The arms of a spray drone fold at a joint, and a hand lever on top locks each one. Datum: x = 0 at the joint's faces, positive outboard; z = 0 on the arm's axis.

- The lever turns on a 5 mm pin at (2, 43), in a post 14 mm wide.
- An 8 mm roller, 14 mm long, on a second 5 mm pin lies at (-19.2, 39.3) when shut. It pulls on a hook 14 mm wide with 600 N.
- A coil spring, 6 mm across, stands at x = 13 from z = 31, and is 20 mm long when shut. It presses the lever's inboard end down.
- A safety catch 10 mm wide turns on a 4 mm rivet at (-83, 35) and snaps under a keeper, whose top is at z = 31 and whose end is at x = -84.
- The catch's own spring, 3 mm across, lies along x at z = 41, from -81.8 to -67.8.

The lever opens by 32°, by hand, in gloves. 800 a year.

Post, hook and roller are all 14 mm wide, so the lever straddles them: 24 mm overall with a 14.4 mm slot, which leaves cheeks of 4.8 mm. Each pin hole carries 300 N a cheek, 300 / (5 × 4.8) = 12.5 MPa, so 6061-T6 is ample.

A 3.5 mm roof joins the cheeks and keeps dirt off the roller. A shallow 7 mm pocket under it, outboard of the pivot, holds the coil spring. Inboard of the hook the lever narrows to 18 mm for the hand and runs on to x = -89. Just behind the tip its underside rests on the keeper at z = 31.

The tip is forked, 10.6 mm wide, for the catch. A 3.5 mm blind hole behind the fork holds the catch's spring.

I mill it from flat bar: side view and pin holes first, then the far side, the underside and the fork. Both pin holes are reamed in one setting, since their distance sets the draw. Tumbling breaks the edges before anodising.

CAD program (build123d, mm):

```python
"""Latch lever."""

from collections import namedtuple
from functools import cache
from math import cos, radians, sin, sqrt
from build123d import *

ADD = Mode.ADD
CUT = Mode.SUBTRACT
X, Y, Z = Vector(1, 0, 0), Vector(0, 1, 0), Vector(0, 0, 1)
SIDES = (-1, 1)
PITCH = {3: 0.5, 4: 0.7, 5: 0.8, 6: 1.0, 8: 1.25}  # ISO metric coarse
RIVET_HOLE = 4.1
LEVER_AT, GRIP_END, LEVER_END = (2, 43), -33, -89
LEVER_W = 24
LEVER_GAP = 14.4
GRIP_W = 18
LEVER_ROOF = 49.5
LEVER_POCKET = -28
LATCH_PIN_D = 5
ROLLER_D, ROLLER_R, ROLLER_DIP, HOOK_R, PAST_CENTRE = 8, 21.5, 10, 5, 5
LATCH_DRAW = 0.13  # the pins' play and the stretch; rollers are ground in steps of 0.05 to set it and to take up wear
HOOK_REACH = ROLLER_R * cos(radians(PAST_CENTRE)) - sqrt((ROLLER_D / 2 + HOOK_R - LATCH_DRAW) ** 2 - (ROLLER_R * sin(radians(PAST_CENTRE))) ** 2)
ROLLER_AT, HOOK_AT = ((LEVER_AT[0] - r * cos(radians(dip)), LEVER_AT[1] - r * sin(radians(dip))) for r, dip in ((ROLLER_R, ROLLER_DIP), (HOOK_REACH, ROLLER_DIP - PAST_CENTRE)))
SAFETY_AT = (-83, 35)
SAFETY_GAP = 10.6
SAFETY_FLOOR = -78.4
KEEPER_Z = (28.5, 31)
SAFETY_SEAT = (-81.8, 41)
SAFETY_SPRING_D = 3
SAFETY_SPRING_L = 14
SPRING_X = 13
SPRING_Z = 31
SPRING_D = 6
SPRING_L = 20
Bore = namedtuple("Bore", "at way d depth kind", defaults=["drilled"])  # kind: drilled, reamed, flat (flat-bottomed), tapped (through) or blind (tapped)


def block(x0, x1, y0, y1, z0, z1, mode=ADD):
    with Locations(((x0 + x1) / 2, (y0 + y1) / 2, (z0 + z1) / 2)):
        Box(abs(x1 - x0), abs(y1 - y0), abs(z1 - z0), mode=mode)


def rod(at, way, d, length, mode=ADD, end_d=None):
    with Locations(Plane(at, z_dir=way)):
        if end_d is None:
            Cylinder(d / 2, length, align=(Align.CENTER, Align.CENTER, Align.MIN), mode=mode)
        else:
            Cone(d / 2, end_d / 2, length, align=(Align.CENTER, Align.CENTER, Align.MIN), mode=mode)


def outline(points):
    """A closed sketch through (u, v) or (u, v, corner radius)."""
    with BuildSketch() as sketch:
        with BuildLine():
            Polyline([p[:2] for p in points], close=True)
        make_face()
        for u, v, radius in (p for p in points if len(p) == 3):
            fillet(sketch.vertices().sort_by_distance((u, v, 0))[0], radius)
    return sketch.sketch


def mirrored(points):
    """Half an outline on +v, and its mirror image."""
    return [*points, *[(p[0], -p[1], *p[2:]) for p in reversed(points)]]


def along_y(sketch, y0, y1, mode=ADD):
    extrude(Plane.XZ.offset(-y0) * sketch, y1 - y0, dir=Y, mode=mode)


def along_z(sketch, z0, z1, mode=ADD):
    extrude(Plane.XY.offset(z0) * sketch, z1 - z0, dir=Z, mode=mode)


def drill(bores):
    for b in bores:
        rod(b.at, b.way, b.d, b.depth, CUT)
        if b.kind == "blind":
            rod(b.at, b.way, b.d - PITCH[b.d], b.depth + 2 * PITCH[b.d], CUT)


def up(places, z, d, depth, kind="drilled"):
    return [Bore((x, y, z), Z, d, depth, kind) for x, y in places]


LEVER_BORES = [*[Bore((x, LEVER_W / 2, z), -Y, LATCH_PIN_D, LEVER_W, "reamed") for x, z in (LEVER_AT, ROLLER_AT)],
               Bore((SAFETY_AT[0], GRIP_W / 2, SAFETY_AT[1]), -Y, RIVET_HOLE, GRIP_W), *up([(SPRING_X, 0)], LEVER_ROOF, SPRING_D + 1, SPRING_Z + SPRING_L - LEVER_ROOF, "flat"),
               Bore((SAFETY_FLOOR, 0, SAFETY_SEAT[1]), X, SAFETY_SPRING_D + 0.5, SAFETY_SEAT[0] + SAFETY_SPRING_L - SAFETY_FLOOR, "flat")]


@cache
def make_latch_lever():
    with BuildPart() as part:
        along_y(outline([(18, 53, 1), (-22, 53, 10), (LEVER_END, 43.5, 1), (LEVER_END, KEEPER_Z[1], 4), (-71, KEEPER_Z[1], 1), (-67, 36.5, 4.5), (-32, 41, 4.5), (-24, 34.5, 3),
                         (-10, 34.5, 3), (8, 38, 3), (18, 49)]), -LEVER_W / 2, LEVER_W / 2)
        for s in SIDES:
            block(-110, GRIP_END, s * GRIP_W / 2, s * LEVER_W, 20, 60, CUT)
        along_z(outline(mirrored([(20, LEVER_GAP / 2), (LEVER_POCKET, LEVER_GAP / 2, 4.5)])), 20, LEVER_ROOF, CUT)
        block(LEVER_END, SAFETY_FLOOR, -SAFETY_GAP / 2, SAFETY_GAP / 2, 20, 60, CUT)
        drill(LEVER_BORES)
    return part.part


result = make_latch_lever()
```
